On a drone with a removable wing, a narrow slit stays open on each flank between the pod's rim and the underside of the wing. This part closes it.

- Datum: the rim's flat top edge, with distances measured aft from the rear end of the front fairing.
- The slit is 303 mm long and ends at the rear deck.
- Seen from above, the rim runs in by 2.7 mm toward the rear over this length, and is straight to within 0.6 mm.
- The wing's underside is 27.6 mm above the rim at 0, 17.2 mm at 151 mm and 13.7 mm at 303 mm, in a smooth curve.
- The wing lifts off the pod for service. The part must not tie the two together.
- It carries only air pressure, under 1 kPa.
- Rain, sun, and surfaces up to 60 °C.
- It is seen from outside and matches the painted pod.
- 80 a year, the same on both flanks.

Seen from above the slit is all but straight, so a flat strip fills it and no forming tool is needed. I laser-cut it from 2 mm ASA sheet and paint it. The upper edge follows the wing's curve with 0.15 mm left for adhesive. The lower edge is straight and stops 0.4 mm above the rim.

That gap decides what the sill belongs to: it is bonded to the wing alone and lifts away with it. The two ends stop 0.6 mm short of fairing and deck. From 20 to 60 °C the ASA strip can outgrow the wing's aluminium ribs, and with them the slit, by 0.8 mm. Gaps of 0.15 mm, like the adhesive's, would give it only 0.3 mm before it jams; these give it 1.2 mm. At under 1 kPa, a strip no more than about 27 mm high takes less than 5.5 N in all, so 2 mm is ample; the thickness mainly gives the upper edge a usable glue face. With no front-to-back bend or handed feature, one piece serves both flanks.

CAD program (FreeCAD, mm):

```python
"""Sill. Closes the slit between the pod's rim, here called the chine, and the wing's underside.
x runs forward, with the front fairing's rear end at x = -165; z runs up from the rim's top edge"""

import math
import FreeCAD as App
import Part
from FreeCAD import Vector

BOND = 0.15
WING_Z = 760
ROOT_CHORD = 600
ROOT_DEPTH = 84
CAMBER, EDGE_R = 0.36, 2  # share of the half depth that the mean line rises; trailing edge radius
FLAP_CHORD = 100
FLAP_DEPTH = 28
CHINE_Z = 690
CHINE_TILT = 5.4
FAIRING_WALL = 2
SILL_FRONT = -165
DECK_FRONT = -468
SEAM_GAP = 0.4
END_GAP = 0.6  # at each end: from 20 to 60 C the strip can outgrow the slit by 0.8

CHINE = App.Placement(Vector(0, 0, CHINE_Z), App.Rotation(Vector(0, 1, 0), CHINE_TILT))
WING = App.Placement(Vector(0, 0, WING_Z), App.Rotation())


def naca(s):
    """Share of the greatest thickness at s of the chord."""
    return 10 * (0.2969 * math.sqrt(s) - 0.126 * s - 0.3516 * s ** 2 + 0.2843 * s ** 3 - 0.1015 * s ** 4)


def aerofoil(chord, depth, camber, way, inset=0):
    """One side of a section, as (x, z) from its nose at the origin back to the round trailing edge; it ends in the flap's straight wedge."""
    crest, hinge, end = 0.3 * chord, chord - FLAP_CHORD, chord - EDGE_R
    wedge = (FLAP_DEPTH / 2 - EDGE_R) / (end - hinge)

    def height(d):
        t = (d - crest) / (hinge - crest)
        if d <= crest:
            half = depth / 2 * naca(d / chord) / naca(0.3)
        elif d >= hinge:
            half = EDGE_R + wedge * (end - d)
        else:
            half = depth / 2 + (FLAP_DEPTH - depth) / 2 * t * t * (3 - 2 * t) - wedge * (hinge - crest) * t * t * (t - 1)
        return half + way * camber * (half - EDGE_R * d / end)

    stations = [crest * (k / 14) ** 2 for k in range(1, 15)]
    stations += [crest + (hinge - crest) * k / 8 for k in range(1, 9)]
    stations += [hinge + (end - hinge) * k / 3 for k in (1, 2, 3)]
    points = [(-inset, 0)]
    for d in stations:
        slope = math.atan((height(d + 0.001) - height(d - 0.001)) / 0.002)
        points.append((-d - inset * math.sin(slope), way * (height(d) - inset * math.cos(slope))))
    return points


# The wing's underside, with room for the bond, closed well above the strip
points = [Vector(x, -10, z) for x, z in aerofoil(ROOT_CHORD, ROOT_DEPTH, CAMBER, -1, -BOND)]
underside = Part.BSplineCurve()
underside.interpolate(Points=points, Parameters=[float(k) for k in range(len(points))])
top = Part.makePolygon([
    points[-1],
    Vector(points[-1].x, -10, ROOT_DEPTH),
    Vector(points[0].x, -10, ROOT_DEPTH),
    points[0],
])
wing = Part.Face(Part.Wire([underside.toShape()] + top.Edges)).extrude(Vector(0, 20, 0))
wing = wing.transformed((CHINE.inverse() * WING).toMatrix())

strip = Part.makeBox(
    SILL_FRONT - DECK_FRONT - 2 * END_GAP, FAIRING_WALL, 30 - SEAM_GAP,
    Vector(DECK_FRONT + END_GAP, -FAIRING_WALL / 2, SEAM_GAP),
)

result = strip.cut(wing)
Part.show(result)
```
